A cover is wanted for the drive on the left knee of a rehabilitation exoskeleton, 150 a year, with as many for the right knee, where the cable comes in on the other side. Heights run outward from the inner face of the moving plate, which is 148 mm across and 10 mm thick. A fixed carrier, 140 mm across, lies at 37 to 47. A 40 mm square link block rises from it, starting 72 mm above the axis and filling heights 22 to 62. A circuit board 116 mm across ends at 90.6, with three M3 threads beneath it, evenly spaced on a 77 mm circle, one of them straight ahead of the axis (on the right knee, straight behind it). A 6 mm cable enters from above, 25 mm behind the centre line at height 54, and stays plugged in when the cover is removed. An 88 x 1 mm trim disc, glued in, closes the outer face but for a 6 mm hole over each of the cover's screws. Hands and cloths touch the cover daily.

Both knees can share one moulding if the only handed feature is cut afterwards. So a plain drum is moulded in flame-retardant ABS, 300 a year from one tool, and the cable's slot is milled on its side. The slot is open at the rim, which lets the cover lift off over a plugged cable.

The drum is 156 mm across with 2.5 mm walls, 2 mm under the trim disc, and 1° of draft. Its rim stops at height 12, 2 mm clear of the moving plate, and its face is at 96. A notch, 43 mm wide at its narrow end, passes the link block with 1.5 mm on each side. It widens toward the rim so that the tool can draw. On the cable's side the milled slot runs into the notch, which leaves 10 mm beside the block there. Where the two edges meet, at height 58, they would form a sharp point of 54°. Hands and cloths would catch on that point, so it is rounded to a 1 mm radius once the slot is milled.

Three bosses stand on the board and take M3 screws, sunk in wells under the trim disc's recess. Four thin ribs stop 0.2 to 0.3 mm from the carrier's edge and steady the drum when it is knocked. The sprue sits in the middle, where it is drilled out and the disc hides the hole.

The model, in CadQuery:

```python
"""Left knee cover."""

import math
import cadquery as cq

BOARD = 1.6
CARRIER_RING = 70
COVER_RIB = 0.9
COVER_RIB_PLAY = 0.3
COVER_RIBS = (0, 180, 245, 295)
SPRUE_HOLE = 8
COVER_WALL, COVER_EDGE, COVER_FACE, DISC, DISC_THICK, DRAFT, SHUT_OFF = 2.5, 14, 96, 88, 1, 1, 3
KNEE_DRUM, KNEE_RIM, KNEE_NOTCH, KNEE_NOTCH_TOP = 78, 12, 43, 65
CABLE_SLOT = 10
KNEE_SLOT_AT = (25, 54)
SLOT_POINT = 1  # radius on the point where the cable's slot runs into the notch
COVER_BOSS = 9.5
COVER_BOSS_FLOOR = 2
HOUSING_BACK = 37
CAP_PCD = 77
CAP_TOP = 73
STANDOFF = 16
DRIVER_Z = CAP_TOP + STANDOFF
CLEAR = {3: 3.4, 4: 4.5, 5: 5.5, 6: 6.6, 8: 9}  # ISO 273 medium


def circle_of(pcd, count, start=0):
    angles = [math.radians(start + 360 * k / count) for k in range(count)]
    return [(pcd / 2 * math.cos(a), pcd / 2 * math.sin(a)) for a in angles]


def boss(d, z0, z1, at=((0, 0),)):
    return cq.Workplane("XY", origin=(0, 0, z0)).pushPoints(at).circle(d / 2).extrude(z1 - z0)


COVER_SCREWS = circle_of(CAP_PCD, 3, 60)


def drafted(radius, rim, z):
    return radius - (z - rim) * math.tan(math.radians(DRAFT))


def drum(radius, rim, face, inset):
    top = face - inset
    return (
        cq.Workplane("XZ")
        .polyline([(0, rim), (radius - inset, rim), (drafted(radius - inset, rim, top), top), (0, top)])
        .close()
        .revolve(360, (0, 0, 0), (0, 1, 0))
        .faces(">Z")
        .edges()
        .fillet(COVER_EDGE - inset)
    )


def cover_ribs(radius, rim):
    """The ribs that steady a drum on its carrier's rim."""
    length, height = radius - CARRIER_RING, COVER_FACE - HOUSING_BACK
    growth = 2 * height * math.tan(math.radians(DRAFT / 2))
    rib = (
        cq.Workplane("XY", origin=(CARRIER_RING + COVER_RIB_PLAY + length / 2, 0, HOUSING_BACK))
        .rect(length, COVER_RIB)
        .workplane(offset=height)
        .rect(length + growth, COVER_RIB + growth)
        .loft(combine=True)
    )
    limit = drum(radius, rim, COVER_FACE, COVER_WALL / 2)
    return [rib.rotate((0, 0, 0), (0, 0, 1), angle).intersect(limit) for angle in COVER_RIBS]


def cable_slot(side, at):
    """It is open at the rim, so the cover lifts off with the cable plugged in."""
    x, z = at
    return (
        cq.Workplane("XZ")
        .center(side * x, z / 2)
        .slot2D(z + CABLE_SLOT, CABLE_SLOT, 90)
        .extrude(-KNEE_DRUM)
    )


def knee_notch():
    """Room for the link block."""
    lean = (KNEE_NOTCH_TOP - KNEE_RIM) * math.tan(math.radians(SHUT_OFF))
    foot, head = KNEE_NOTCH / 2 + lean, KNEE_NOTCH / 2
    return (
        cq.Workplane("XZ", origin=(0, CARRIER_RING - 5, 0))
        .polyline([(foot, KNEE_RIM), (head, KNEE_NOTCH_TOP), (-head, KNEE_NOTCH_TOP), (-foot, KNEE_RIM)])
        .close()
        .extrude(-KNEE_DRUM)
        .faces(">Z")
        .edges("|Y")
        .fillet(4)
    )


side = 1

cover = (
    drum(KNEE_DRUM, KNEE_RIM, COVER_FACE, 0)
    .cut(drum(KNEE_DRUM, KNEE_RIM, COVER_FACE, COVER_WALL))
    .cut(knee_notch())
)

# Backs the disc's recess, and adds the bosses of the screws and the ribs
cover = cover.union(
    boss(DISC + 2 * COVER_WALL, COVER_FACE - COVER_WALL - DISC_THICK / 2, COVER_FACE - COVER_WALL)
).union(boss(COVER_BOSS, DRIVER_Z + BOARD, COVER_FACE - COVER_WALL, COVER_SCREWS))
for rib in cover_ribs(KNEE_DRUM, KNEE_RIM):
    cover = cover.union(rib)

# The disc's recess, and the wells of the screws under it
cover = (
    cover.cut(boss(DISC + 0.6, COVER_FACE - DISC_THICK, COVER_FACE))
    .cut(boss(6.5, DRIVER_Z + BOARD + COVER_BOSS_FLOOR, COVER_FACE, COVER_SCREWS))
    .cut(boss(CLEAR[3], DRIVER_Z + BOARD, COVER_FACE, COVER_SCREWS))
    .cut(boss(SPRUE_HOLE, 0, COVER_FACE))
)

cover = cover.cut(cable_slot(side, KNEE_SLOT_AT))
point = cq.selectors.BoxSelector(
    (0, 0, KNEE_SLOT_AT[1]),
    (side * (KNEE_NOTCH / 2 + 1), KNEE_DRUM, KNEE_SLOT_AT[1] + CABLE_SLOT / 2),
)
cover = cover.edges("|Y").edges(point).fillet(SLOT_POINT)  # hands and cloths would catch on it

result = cover
```
